Two thin steel straps clamp a squeegee's rubber blade to its curved beam, and each hooks onto a fixed stud near the beam's tip. This part reinforces a strap there. The strap is 1.5 mm thick, with its outer face on a 721.5 mm radius, and ends 19 mm beyond the stud. The stud has a 6 mm shank and a 9 mm head; blade and strap take up 5.5 mm of the 7.5 mm under that head. A hand latch pulls the strap along the beam towards the middle, and with the latch open the strap must slide and lift off over the head. The same piece should serve both tips, turned over about the stud's height. It works in dirty water, and 600 are needed yearly.

All of the latch's pull may end on this one 6 mm stud, and a single 1.5 mm strap bears on it with only 9 mm². A second layer of 1.5 mm 304, spot-welded on, doubles that to 18 mm² and still leaves 0.5 mm under the stud's head.

I cut a keyhole in it: a 6.5 mm slot that ends on the stud, and a 10 mm hole 9 mm nearer the latch. The latch draws the narrow end onto the stud; slid back by 9 mm, the strap lifts off over the head. Almost 16 mm of metal stays beyond the slot.

The piece is 57 mm long and 28 mm high, centred on the stud's height, so one shape fits left and right when turned over. It is laser-cut, rolled to the strap's outer radius and tumbled, then dipped in black paint after welding.

The part in build123d (millimetres):

```python
"""Strap end. Doubles a strap where it hooks on.

Drawn in its place at the right tip: x to the right, y forward, z up, from an origin on the floor
under the middle of the machine's drive axle. The stud's foot on the beam is at (451, -184, 25).
"""

import math
from build123d import *

Y = Vector(0, 1, 0)
Z = Vector(0, 0, 1)


def sin(degrees):
    return math.sin(math.radians(degrees))


def cos(degrees):
    return math.cos(math.radians(degrees))


def seat(at, axis=Z, across=None):
    """A place whose z runs along axis: out of the head, for a screw."""
    return Location(Plane(at, x_dir=across, z_dir=axis))


def radial(centre_y, radius, bearing, z, lean=0):
    """A place on an upright round wall, facing out. Bearing 0 is straight behind, 90 to the right."""
    out = Vector(sin(bearing), -cos(bearing), 0)
    return seat(Vector(0, centre_y, z) + out * radius, out * cos(lean) + Z * sin(lean), Z.cross(out))


STEEL = 4
BLADE_R, BLADE_Y, BLADE_SWEEP, BLADE_T = 720, -348, 42.5, 4
BLADE_CENTRE = BLADE_Y + BLADE_R
BEAM_Z = 45
BEAM_LOW = 15
STRAP_T = 1.5
BLADE_H, STUD_Z = BEAM_Z - STEEL - 0.5, 25
REAR_STUDS = [radial(BLADE_CENTRE, BLADE_R - BLADE_T, bearing, STUD_Z) for bearing in (-39, -21, 21, 39)]
STUD_D = 6
STUD_HEAD = 9
REAR_STUD_L = 7.5
KEYHOLE = 9
STRAP_END_H, STRAP_END_SWEEP = 28, (36, BLADE_SWEEP - 2)
LATCH_BEARING = 30
LATCH = radial(BLADE_CENTRE, BLADE_R + STRAP_T, LATCH_BEARING + 3, 28)


def outline(*points, plane=Plane.XZ):
    """A closed outline; a corner given as (u, v, radius) is rounded."""
    with BuildSketch(plane) as sketch:
        with BuildLine():
            Polyline(*[p[:2] for p in points], close=True)
        make_face()
        for u, v, *radius in points:
            if radius:
                fillet(sketch.vertices().sort_by_distance((u, v, 0))[0], radius[0])
    return sketch.sketch.face()


def band(centre_y, radius, t, low, high, start, end, mode=Mode.ADD):
    """An upright strip rolled to radius (inside), from one bearing to another."""
    plane = Plane((0, centre_y, 0), (sin(start), -cos(start), 0), (-cos(start), -sin(start), 0))
    revolve(outline((radius, low), (radius + t, low), (radius + t, high), (radius, high), plane=plane), Axis(Y * centre_y, Z), end - start, mode=mode)


def keyholes(studs):
    """A keyhole at each stud, with its wide end along the stud's x."""
    with BuildSketch(*[Plane(stud) for stud in studs]) as sketch:
        SlotCenterPoint((KEYHOLE / 2, 0), (0.25, 0), STUD_D + 0.5)
        with Locations((KEYHOLE, 0)):
            Circle(STUD_HEAD / 2 + 0.5)
    return sketch.sketch


def rear_strap(start, end, radius=BLADE_R, low=BEAM_LOW + 1, high=BLADE_H):
    """The latch draws both straps toward itself, onto the narrow ends of their keyholes."""
    studs = [stud * Rot(0, 0, 180 * (stud.position.X > LATCH.position.X)) for stud in REAR_STUDS]
    with BuildPart() as strap:
        band(BLADE_CENTRE, radius, STRAP_T, low, high, start, end)
        extrude(keyholes(studs), 2 * REAR_STUD_L, mode=Mode.SUBTRACT)
    return strap.part


result = rear_strap(*STRAP_END_SWEEP, BLADE_R + STRAP_T, STUD_Z - STRAP_END_H / 2, STUD_Z + STRAP_END_H / 2)
```
